- Drives a rubber track from a hydraulic hub. It is a wearing part that fitters change on site; 300 a year.
- Track: 72 mm pitch, with windows 38 mm long and 30 wide. The band is 25 mm thick, and its inner face runs at a radius of 168 mm.
- The pitch line corresponds to 16 windows round the wheel.
- Hub: register of 139.8 mm diameter, and a flange 210 mm across with nine M10 threads on a 175 mm circle.
- A 6 mm clamping ring, 228 mm across, lies on the other face.
- Torque: 1.7 kNm at peak, in both directions.
- Grit and mud pass through the windows all the time.

Grit wears the teeth, so the material comes first: wear plate of 450 HB, cut by laser with no later hardening. A flat plate is also cheap to replace.

It is 20 mm thick, which leaves 5 mm each side in the 30 mm windows. The sixteen teeth rise from the 168 mm radius, where the band rests, to 191 mm. Their tips stay 2 mm inside the band's outer face. Each tooth narrows from about 32 mm at its root to 16 at the tip, so it enters and leaves the 38 mm window freely. Its corners are rounded to 5 mm.

The pull at the 183 mm pitch radius is 1,700 / 0.183 = 9.3 kN. If one tooth takes it all, its root sees 9,300 × 15 / 3,400 mm³ = 41 MPa.

The 140 mm bore is milled to centre on the hub. Nine 11 mm holes take the screws. The plate is the same on both faces, so it can be turned over when one flank is worn.

The part in CadQuery (millimetres):

```python
"""Sprocket."""

import cadquery as cq

WHEEL_R = 168  # root of the teeth, where the band rests
TEETH, TOOTH_R, SPROCKET_T = 16, 191, 20
HUB_D, HUB_PCD, HUB_SCREWS = 140, 175, 9  # travel drive: sprocket side
CLEAR = {3: 3.4, 4: 4.5, 5: 5.5, 6: 6.6, 8: 9, 10: 11, 12: 13, 20: 22}

base = cq.Workplane("XY", origin=(0, 0, -SPROCKET_T / 2))

sprocket = (
    base.circle(WHEEL_R)
    .circle(HUB_D / 2)
    .polarArray(HUB_PCD / 2, 0, 360, HUB_SCREWS)
    .circle(CLEAR[10] / 2)
    .extrude(SPROCKET_T)
)

tooth = (
    base.polyline([(WHEEL_R - 6, -18), (TOOTH_R, -8), (TOOTH_R, 8), (WHEEL_R - 6, 18)])
    .close()
    .extrude(SPROCKET_T)
    .edges("|Z and >X")
    .fillet(5)
)

for k in range(TEETH):
    sprocket = sprocket.union(tooth.rotate((0, 0, 0), (0, 0, 1), 360 * k / TEETH))

result = sprocket
```
